- Purpose: the seat on which a toy's spring-loaded link lies while it waits to jump.
- Datum: the centre of a level cross-shaped axle, 4.7 mm across with 1.8 mm arms upright and level. It is held still and carries the part.
- The link's pivot is 48 mm to the left and 16 mm above. The link is 7.4 mm wide, centred on its pivot.
- It must come to rest 8.5° below level, sloping down to the right.
- Beams on both sides leave 8.2 mm along the axle. The table is 3.9 mm below the datum, and a bush ends 4.3 mm to the left.
- Load: 15 N from a hand pressing the link down.
- The height must not change when the part is knocked.
- 20,000 a year.

The link's angle fixes the height. At 8.5° below level its underside passes 5.0 mm from the axle's centre. A plain 7.4 mm round would reach only 3.7 mm, so the block is stretched upward by 1.3 mm with its ends left round. The link then touches a smooth curve, whatever the small errors in its angle.

A stretched block must not turn, so its hole is cross-shaped. The push misses the axle's centre by only 1.3 x sin 8.5° = 0.19 mm, so 15 N tries to turn it with less than 3 N mm. Small ribs in the hole, 0.1 mm tight, keep it from sliding or rattling.

It is 7.8 mm long between the beams, and its foot clears the table by 0.2 mm. ABS is plenty for this load. It is injection moulded with the hole along the opening direction, so there are no slides.

The model, in CadQuery:

```python
"""Rest block. The origin is the axle's centre; the axle runs along z, and y is up."""

import math
import cadquery as cq

PITCH = 8
GAP = 0.1                                # each piece stays so far inside its grid cell
THICK = PITCH - 2 * GAP                  # along a hole
WIDE = 7.4                               # across a beam or hub
DRAFT = 0.6
SHANK = 4.7                              # across the cross axle, from tip to tip
SLIP = 0.06                              # play of an axle, bar or peg in the hole that holds it
ARM = 1.8                                # of a cross axle
ARM_SLOT = ARM + SLIP
GRIP = 0.1                               # interference, on small ribs alone: a piece slides on with about 20 N
CRUSH_WIDE, CRUSH_LONG = 0.3, 0.4        # crest of a rib in a hole; it beds in at the first push
LEAD_IN = 0.4
REST_UP = 1.3                            # rise of the block that the cocked link lies on


def cross(plane, arm, tips):
    """Draw a cross with round tips on a workplane."""
    a, r = arm / 2, tips / 2
    s = math.sqrt(r**2 - a**2)
    return (
        plane.moveTo(s, -a)
        .threePointArc((r, 0), (s, a))
        .lineTo(a, a)
        .lineTo(a, s)
        .threePointArc((0, r), (-a, s))
        .lineTo(-a, a)
        .lineTo(-s, a)
        .threePointArc((-r, 0), (-s, -a))
        .lineTo(-a, -a)
        .lineTo(-a, -s)
        .threePointArc((0, -r), (a, -s))
        .lineTo(a, -a)
        .close()
    )


def crush_ribs(shaft):
    """Stand in a hole and grip a shaft, with a lead-in from either side."""
    half = [((shaft - GRIP) / 2, CRUSH_LONG / 2), (shaft / 2 + 2 * GAP, CRUSH_LONG / 2 + 2 * LEAD_IN)]
    section = half + [(r, -z) for r, z in reversed(half)]
    ring = cq.Workplane("XZ").polyline(section).close().revolve(360, (0, 0), (0, 1))
    bars = cq.Workplane().box(PITCH, CRUSH_WIDE, PITCH).union(cq.Workplane().box(CRUSH_WIDE, PITCH, PITCH))
    return ring.intersect(bars)


def cross_hole(long=THICK, draft=0):
    """A sliding fit for a cross axle, wider towards both ends."""
    deep = long / 2 + GAP
    spread = 2 * deep * math.tan(math.radians(draft))
    middle = cross(cq.Workplane("XY"), ARM_SLOT, SHANK + SLIP)
    half = cross(middle.workplane(offset=deep), ARM_SLOT + spread, SHANK + SLIP + spread).loft(ruled=True)
    return half.union(half.mirror("XY"))


result = (
    cq.Workplane("XY")
    .center(0, REST_UP / 2)
    .slot2D(REST_UP + WIDE, WIDE, 90)
    .extrude(THICK / 2, both=True, taper=DRAFT)
    .cut(cross_hole(draft=DRAFT))
    .union(crush_ribs(SHANK))
)
```
